An outrigger cylinder on a demolition robot hangs on a 30 mm pin between two bracket plates, and we need the piece that carries the pin in each plate. Measured from the middle of this fork, each plate's faces lie at 54 and 64 mm, the cylinder's eye ends at 53 mm, and the pin's head seats at 65 mm. A stop welded to the plate's outer face begins 25 mm from the pin's axis. The plate's hole can be cut to suit. At relief pressure the cylinder pushes 153 kN, shared by the two plates. The pin doesn't turn in them. Both bores must line up after the bracket is welded, and it works in mud and dust. The robots need 960 a year.

A laser-cut hole is neither round nor square enough for a loaded pin, and welding moves it anyway. So each plate gets a turned S355 ring, welded in and then bored to 30 mm in line with its partner.

It is 11 mm long, from 54 to 65 mm: flush with the plate inside, which keeps 1 mm free beside the cylinder's eye, and 1 mm proud outside as a seat for the pin's head. The outside diameter is 46 mm, so its 23 mm radius stays clear of the stop at 25.

All edges are chamfered 1 mm. On the inner side this leaves a groove round the ring, where weld can lie without standing into the eye's gap. Between the chamfers 9 mm of bore carries the pin: 76,500 / (30 × 9) = 283 MPa at relief pressure. That is high, but below yield, and the pin stands still in it.

The part in build123d (millimetres):

```python
"""Bracket sleeve. z = 0 is its outer face, 65 mm from the fork's middle, and z points outward."""

import math
from typing import NamedTuple
from build123d import *

class Eye(NamedTuple):
    """A round end of a plate: the outline runs round this circle."""
    x: float
    y: float
    r: float


class Ram(NamedTuple):
    """A hydraulic cylinder: bore, rod, tube outside, closed length, stroke, pin, eye diameter, width and length of the neck, lengths of the two eyes."""
    bore: float
    rod: float
    tube: float
    closed: float
    stroke: float
    pin: float
    eye: float
    width: float
    neck: float
    foot: float
    head: float


LEAD_IN = 1
LEG_PIN = 30
LEG_RAM = Ram(90, 45, 102, 490, 320, LEG_PIN, 58, 40, 36, 106, 132)
BRACKET_HALF = 64
LEG_SPIGOT = 46


def polar(r, angle, about=(0, 0)):
    return (about[0] + r * math.cos(math.radians(angle)), about[1] + r * math.sin(math.radians(angle)))


def heading(a, b):
    return math.degrees(math.atan2(b[1] - a[1], b[0] - a[0]))


def run(points, closed=True):
    """Lines and arcs, anticlockwise, through corners (x, y), rounded corners (x, y, radius) and Eyes."""
    reach = [p.r if isinstance(p, Eye) else 0 for p in points]
    count, lines = len(points), []
    for k in range(count if closed else count - 1):
        a, b, ra, rb = points[k], points[(k + 1) % count], reach[k], reach[(k + 1) % count]
        way = heading(a, b) - math.degrees(math.asin((rb - ra) / math.dist(a[:2], b[:2])))
        lines.append([polar(ra, way - 90, a), polar(rb, way - 90, b), way])
    arcs = {}
    for k in range(0 if closed else 1, len(lines)):
        p, before, after = points[k], lines[k - 1], lines[k]
        turn = (after[2] - before[2]) % 360
        if reach[k]:
            arcs[k] = polar(p.r, before[2] - 90 + turn / 2, p)
        elif len(p) > 2 and p[2]:
            turn -= 360 * (turn > 180)
            side, back = math.copysign(90, turn), p[2] * math.tan(math.radians(abs(turn) / 2))
            before[1], after[0] = polar(-back, before[2], p), polar(back, after[2], p)
            arcs[k] = polar(p[2], before[2] - side + turn / 2, polar(p[2], before[2] + side, before[1]))
    edges = []
    for k, (a, b, _) in enumerate(lines):
        if k in arcs:
            edges.append(Edge.make_three_point_arc(lines[k - 1][1], arcs[k], a))
        if math.dist(a, b) > 1e-6:
            edges.append(Edge.make_line(a, b))
    return Wire(edges)


def shape(points):
    """The face inside an outline."""
    face = Face(run(points))
    return face if face.normal_at().Z > 0 else -face


def revolved(profile):
    """A round piece about z, from its half section (radius, z)."""
    with BuildPart() as part:
        with BuildSketch(Plane.XZ):
            add(shape(profile))
        revolve(axis=Axis.Z)
    return part.part


def sleeve(bore, outside, z0, z1, edge=LEAD_IN):
    r, R = bore / 2, outside / 2
    return revolved([(r + edge, z0), (R - edge, z0), (R, z0 + edge), (R, z1 - edge), (R - edge, z1), (r + edge, z1), (r, z1 - edge), (r, z0 + edge)])


bore = LEG_PIN
outside = LEG_SPIGOT
face = BRACKET_HALF + 1
eye = LEG_RAM.foot

result = sleeve(bore, outside, eye / 2 + 1 - face, 0)
```
